A bench-high guard needs a top rail at its front and one at its rear, 80 a year in all. Each spans 860 mm between two 30 mm cube connectors, which hold it by an M6 screw on its axis at either end. Measured from the left end, a 30 mm cross rail with an M6 thread in its end butts against the inner face at 192 mm. A clear 6 mm sheet enters 7 mm deep from below along almost the whole length. M5 fixings for another sheet sit on top at 25 and 145 mm, and at the rear three lid hinges are fixed to the outer face around 275, 535 and 795 mm. The lid weighs 28 N, and the hall is dry.

Sheets and hinges want fixings on three faces, so a slotted profile does most of the work: 30 × 30 aluminium, sawn to 860 mm. Its 6.3 mm slots are 7.5 mm deep, which takes the 6 mm sheet without a gasket and lets M5 slot nuts sit wherever a hinge needs them. No hinge holes are drilled.

The core's 5 mm bore is tapped M6, 18 mm deep, at both ends for the connectors. At 192 mm a 6.6 mm hole crosses the core. The outer slot's lips are opened to 11 mm there, so that a button head of 10.5 mm sinks in and seats on the slot's floor. With the hole on the centre line, one drilled rail serves front and rear.

Strength is no issue. With the whole lid at midspan the moment is 28 × 860 / 4 = 6,000 N mm. The 15 mm square core alone, 15³ / 6 = 560 mm³, sees 11 MPa.

CAD program (FreeCAD, mm):

```python
"""Guard long rail, drawn upright: its left end lies on z = 0, and its outer face looks to +x."""

import math
import FreeCAD as App
import Part
from FreeCAD import Vector

GUARD_X = (-525, 395)
PROFILE = 30
SLOT_W = 6.3
SLOT_FLOOR = 7.5
LONG_RAIL = GUARD_X[1] - GUARD_X[0] - 2 * PROFILE
CROSS_X = -303
RIGHT, LEFT, UP = Vector(1, 0, 0), Vector(-1, 0, 0), Vector(0, 0, 1)


def sin(degrees):
    return math.sin(math.radians(degrees))


def cos(degrees):
    return math.cos(math.radians(degrees))


def bore(shape, d, starts, way, depth):
    for start in starts:
        shape = shape.cut(Part.makeCylinder(d / 2, depth, Vector(*start), way))
    return shape


CLEARANCE = {3: 3.4, 4: 4.5, 5: 5.5, 6: 6.6, 8: 9, 10: 11, 12: 13.5}


def profile_section():
    half, lip = PROFILE / 2, PROFILE / 2 - 2
    slot = [(half, SLOT_W / 2), (lip, SLOT_W / 2), (lip, 8), (10, 8), (SLOT_FLOOR, 5.5)]
    side = [(half - 1, -half), (half, 1 - half), *[(u, -v) for u, v in slot], *slot[::-1]]
    return [Vector(u * cos(a) - v * sin(a), u * sin(a) + v * cos(a), 0) for a in (0, 90, 180, 270) for u, v in side]


def profile(length, tapped_ends=True, cross_hole=None):
    corners = profile_section()
    rail = Part.Face(Part.makePolygon(corners + corners[:1])).extrude(UP * length)
    rail = bore(rail, 5, [(0, 0, 0)], UP, length)
    if tapped_ends:
        rail = bore(rail, 6, [(0, 0, 0), (0, 0, length - 18)], UP, 18)
    if cross_hole:  # the screw's head sits on the slot's floor
        rail = bore(rail, CLEARANCE[6], [(-SLOT_FLOOR, 0, cross_hole)], RIGHT, 2 * SLOT_FLOOR)
        rail = bore(rail, 11, [(PROFILE / 2, 0, cross_hole)], LEFT, 2)
    return rail


def make_guard_long_rail():
    return profile(LONG_RAIL, cross_hole=CROSS_X - GUARD_X[0] - PROFILE)


result = make_guard_long_rail()
Part.show(result)
```
